A truck's 290 kg battery is pushed in sideways by hand on rollers. Door hinges stand beside the opening, and the battery must not catch on them.

Requirements, measured forward from the bay's rear wall:
- The bay's front wall is at 230. The battery is 219 wide, 850 long and 627 high.
- The hinge knuckles reach 5 mm forward of the rear wall's line, just outside both ends of the bay.
- The bay is 940 long between the side plates.
- Two guides go on the rear wall, centred 60 and 400 above the battery's underside.
- The battery may enter from either end, a little askew, and bears on the guides with up to 300 N when the truck brakes.
- It comes off a cart that docks in two holes in the side plate, below the opening.
- The guides stay in the truck for life.
- 400 pieces a year.

The guide has to hold the battery further forward than the hinges reach. Flat bar 6 mm thick does that with 1 mm to spare, and leaves 224 mm for a 219 mm battery: 5 mm of play in all.

S235 bar, 40 high, is sawn to length and welded to the wall. Nothing here needs stronger steel, since 300 N spreads over a long flat face. The bar is 930 long, which leaves 5 mm to each side plate for fitting.

Both ends are sawn at a slant that runs 10.4 mm along the bar for its 6 mm of thickness. A battery that arrives askew meets a 30° ramp where a square end would stop it. The slant is the same at both ends, so the battery can enter from either side and the piece has no left or right end.

The guides alone don't keep an entering battery off the hinges. The knuckles stand 15 mm outside the bar's ends, so a leading end that comes in less than 5 mm forward of the rear wall's line strikes them before it reaches the ramp. The bar can't reach out past them, since the closed door is in the way, so the battery has to be held on its cart.

The cart's designer is asked for side rails 222 mm apart, centred on the docking pins, that reach to the knuckles and flare by 3 mm at that end. The side plate's designer is asked to centre the docking holes 118 mm forward of the rear wall's line, 3 mm forward of the bay's middle. The cart is turned round for the other end, and from holes at the bay's middle its rails would let the battery in at 4 to 7 mm, where the knuckles can still catch it. From the moved holes they hold it 7 to 10 mm forward at either end. That is at least 2 mm clear of the knuckles, and 1 mm clear of the guides and the front wall, for play in the docking. The flare takes in a battery on its way out, which can stand 1 mm outside the rails. Neither the rails nor the moved holes are there yet. Until both are, an entering battery can still catch on the hinges, so the guides aren't made before then.

The model, in build123d:

```python
"""Battery guide. Its back lies on the rear wall at x = 0, and forward is -x; z = 0 is the middle of its height."""

import math
from build123d import *

STRIP = 6
PLATE = 10
HALF = 480
INSIDE = HALF - PLATE
BEARER_Y = INSIDE - 5
BATTERY_GUIDE_W = 40
BATTERY_GUIDE_BEVEL = 60


def outline(*corners, mode=Mode.ADD):
    """A closed outline in the open sketch; a third number rounds that corner."""
    points, edges, stops = [Vector(c[0], c[1]) for c in corners], [], []
    for k, corner in enumerate(corners):
        here, r = points[k], corner[2] if len(corner) > 2 else 0
        a, b = (points[k - 1] - here).normalized(), (points[(k + 1) % len(points)] - here).normalized()
        half = math.radians(a.get_angle(b)) / 2
        reach = r / math.tan(half) if r else 0
        stops.append((here + a * reach, here + b * reach, here + (a + b).normalized() * (r / math.sin(half) - r) if r else None))
    for k, (start, end, crown) in enumerate(stops):
        if (start - stops[k - 1][1]).length > 1e-6:
            edges.append(Edge.make_line(stops[k - 1][1], start))
        if crown is not None:
            edges.append(Edge.make_three_point_arc(start, crown, end))
    add(Face(Wire(edges)), mode=mode)


lead_in = STRIP * math.tan(math.radians(BATTERY_GUIDE_BEVEL))
with BuildPart() as part:
    with BuildSketch():
        outline((0, -BEARER_Y), (0, BEARER_Y), (-STRIP, BEARER_Y - lead_in), (-STRIP, lead_in - BEARER_Y))
    extrude(amount=BATTERY_GUIDE_W / 2, both=True)

result = part.part
```
